A small push switch inside a toy's battery box needs a cap that a finger can find and press.

- The switch's stem is 2.5 × 2.0 mm and 2 mm high. Its shoulder stands 2.0 mm above the box lid when released and travels 1.8 mm down.
- The stem comes up through a 6.4 mm square window in the lid, which the cap should largely cover.
- The nearest other opening, for a lamp, begins 6.0 mm from the stem's centre and must stay visible.
- It must stay on the stem without glue and take a 20 N press.
- Indoor use; 20,000 a year.

The cap has to be wider than the window but clear of the lamp. A round cap of 8 mm covers the window except for its extreme corners, and leaves about 2 mm to the lamp. Pressed fully, its underside stops 0.2 mm above the lid, so the switch ends the travel and not the lid.

It is moulded in ABS, top side up, and gated under the rim where no finger feels the mark. The pocket is 2.6 × 2.3 mm, clear of the stem, with one rib 0.3 mm wide and 0.2 mm high down the middle of each long side. A plain pocket, 0.06 mm tight on the stem each way, would be too tight: that is up to 3% of the stem, and the nearly 3 mm of solid ABS round the pocket cannot spring. The sides would press with about 20 MPa on 18 mm², and at a friction of 0.3 the cap would need 20 × 18 × 0.3 = 108 N to go on, five times the press that it must take, and could crack at the pocket's corners. The ribs stand 1.9 mm apart and crush by 0.05 mm each on the stem. They touch it on 2 × 0.3 × 2 = 1.2 mm² and yield at about 45 MPa, so that the cap goes on at about 1.2 × 45 × 0.3 = 16 N and stays. The pocket's floor takes a 20 N press on the stem's end at 20/(2.5 × 2) = 4 MPa. At 3.5 mm high, the cap keeps 1.5 mm of plastic over the pocket. The top edge is bevelled by 0.3 mm.

The model, in CadQuery:

```python
"""Button. A cap, pressed on the stem of the switch"""

import math
import cadquery as cq

DRAFT = 0.6  # degrees
LEAD_IN = 0.3
POCKET_PLAY = 0.1  # along the stem's long side
RIB_WIDE, RIB_HIGH, RIB_CRUSH = 0.3, 0.2, 0.1  # the two ribs together are that much tight on the stem
SWITCH_STEM = (2.5, 2, 2)
BUTTON_D, BUTTON_HIGH = 8, 3.5


def lean(high, angle=DRAFT):
    return high * math.tan(math.radians(angle))


def turned(*points):
    """A solid turned about z from its (radius, z) outline."""
    return cq.Workplane("XZ").polyline(points).close().revolve(360, (0, 0, 0), (0, 1, 0))


r, (long, wide, deep) = BUTTON_D / 2, SWITCH_STEM
side = wide / 2 + RIB_HIGH - RIB_CRUSH / 2

pocket = cq.Workplane("XY").rect(long + POCKET_PLAY, 2 * side).extrude(deep)
ribs = (
    cq.Workplane("XY")
    .pushPoints([(0, side), (0, -side)])
    .rect(RIB_WIDE, 2 * RIB_HIGH)  # half of it is sunk in the pocket's side
    .extrude(deep)
)

result = (
    turned((0, 0), (r, 0), (r - lean(BUTTON_HIGH), BUTTON_HIGH - LEAD_IN), (r - LEAD_IN, BUTTON_HIGH), (0, BUTTON_HIGH))
    .cut(pocket)
    .union(ribs)
)
```
